Sheets for the core of an eight-pole magnet rotor. The core is 80 mm long, in two equal halves, and runs at 3000 rpm, where the stator's flux alternates at 200 Hz.

It must fit:
- a stator bore of 46 mm with 24 slots;
- a shaft seat of 20.02 mm, pressed, with a groove 4 mm wide whose floor lies 8.2 mm from the axis;
- magnet blocks of 8 mm (radial) by 4 mm, 9.5 g each, one row between each two poles;
- eight 3 mm pins at 17.5 mm radius, 45° apart, the first 22.5° from a line square to the groove. They run straight through both halves.

It should:
- cog as little as possible;
- hold the magnets without a sleeve;
- leak little flux into the shaft;
- need only one shape of sheet, for 1.9 million a year.

With 24 slots the rotor cogs every 15°, so two core halves set 7.5° apart cancel most of it. To get that from one sheet, I set the poles 3.75° off the tongue and the pin holes. Turning over the rear half puts them 3.75° off the other way, while tongue and pins still line up.

The sheet is 0.5 mm M400-50A, stamped in a progressive die. It is 45 mm across the poles, which leaves a 0.5 mm air gap at their crowns. They are arched to R14, so the gap widens toward their edges and the torque runs smoother.

Each pocket has 0.05 mm of play round the magnet. A bridge about 0.6 mm thick closes it outside, enough for the 16 N that a magnet pulls. Inside, air barriers leave each pole on a neck about 1.1 mm wide, which saturates and keeps flux out of the shaft. A small stub stops the magnet from sliding inward.

The model, in build123d:

```python
"""Rotor lamination. The poles stand a quarter slot off the tongue and the pins. The rear half of the core is turned over, which staggers it."""

from math import cos, radians, sin
from build123d import *

TONGUE_W = 3.9
SHEET = 0.5
SHEETS = 160
STACK = SHEET * SHEETS
STACK_PLAY = 0.5  # a stack comes out up to one sheet long or short
SLOTS = 24
SLOT_PITCH = 360 / SLOTS
POLES, ROTOR_D, ROTOR_BORE = 8, 45, 20
POLE_R, POLE_ARC, STAGGER = 14, 68, SLOT_PITCH / 2
MAGNET, MAGNET_IN, MAGNET_PLAY = (8, 4, STACK / 2 - STACK_PLAY), 12.8, 0.05
HUB_R, BARRIER, MAGNET_STOP = 11.3, ((11.3, 4.1), (12.5, 4.6), (13.25, 2.05)), 0.6
TONGUE_R = 8.4
PIN_HOLE = 3.1
PIN_R = 17.5


def polar(r, angle):
    return r * cos(radians(angle)), r * sin(radians(angle))


POLE_PINS = [polar(PIN_R, (k + 0.5) * 360 / POLES) for k in range(POLES)]
MAGNET_ANGLES = [STAGGER / 2 + k * 360 / POLES for k in range(POLES)]


def outline(points, plane=Plane.XY):
    """A polygon; a third number rounds that corner."""
    if sum(a[0] * b[1] - a[1] * b[0] for a, b in zip(points, [*points[1:], points[0]])) < 0:
        points = points[::-1]
    with BuildSketch(plane) as sketch:
        Polygon(*[p[:2] for p in points], align=None)
        for x, y, radius in (p for p in points if len(p) == 3):
            fillet(sketch.vertices().sort_by_distance((x, y, 0))[0], radius)
    return sketch.sketch


def mirrored(points):
    return [*points, *[(p[0], -p[1], *p[2:]) for p in reversed(points)]]


POCKET_HALF = MAGNET[1] / 2 + MAGNET_PLAY
POCKET = mirrored([(MAGNET_IN - MAGNET_PLAY, MAGNET_STOP, 0.25), (HUB_R, MAGNET_STOP, 0.3), *[(u, v, 0.3) for u, v in BARRIER],
                   (MAGNET_IN + MAGNET[0] + MAGNET_PLAY, POCKET_HALF, 0.25)])
POLE_APEX = ROTOR_D / 2 - POLE_R + POLE_R / cos(radians(POLE_ARC / 2))
POLE_VALLEY = POLE_APEX * cos(radians(POLE_ARC / 2)) / cos(radians(POLE_ARC / 2 - 180 / POLES))
ROTOR_OUTLINE = [corner for a in MAGNET_ANGLES for corner in ((*polar(POLE_VALLEY, a), 1), (*polar(POLE_APEX, a + 180 / POLES), POLE_R))]


def rotor_bore():
    with BuildSketch() as sketch:
        Circle(ROTOR_BORE / 2)
        with Locations((0, TONGUE_R + 2)):
            RectangleRounded(TONGUE_W, 4, 0.3, mode=Mode.SUBTRACT)
    return sketch.sketch


with BuildPart() as part:
    with BuildSketch():
        add(outline(ROTOR_OUTLINE))
        add(rotor_bore(), mode=Mode.SUBTRACT)
        with PolarLocations(0, POLES, MAGNET_ANGLES[0]):
            add(outline(POCKET), mode=Mode.SUBTRACT)
        with Locations(*POLE_PINS):
            Circle(PIN_HOLE / 2, mode=Mode.SUBTRACT)
    extrude(amount=SHEET)

result = part.part
```
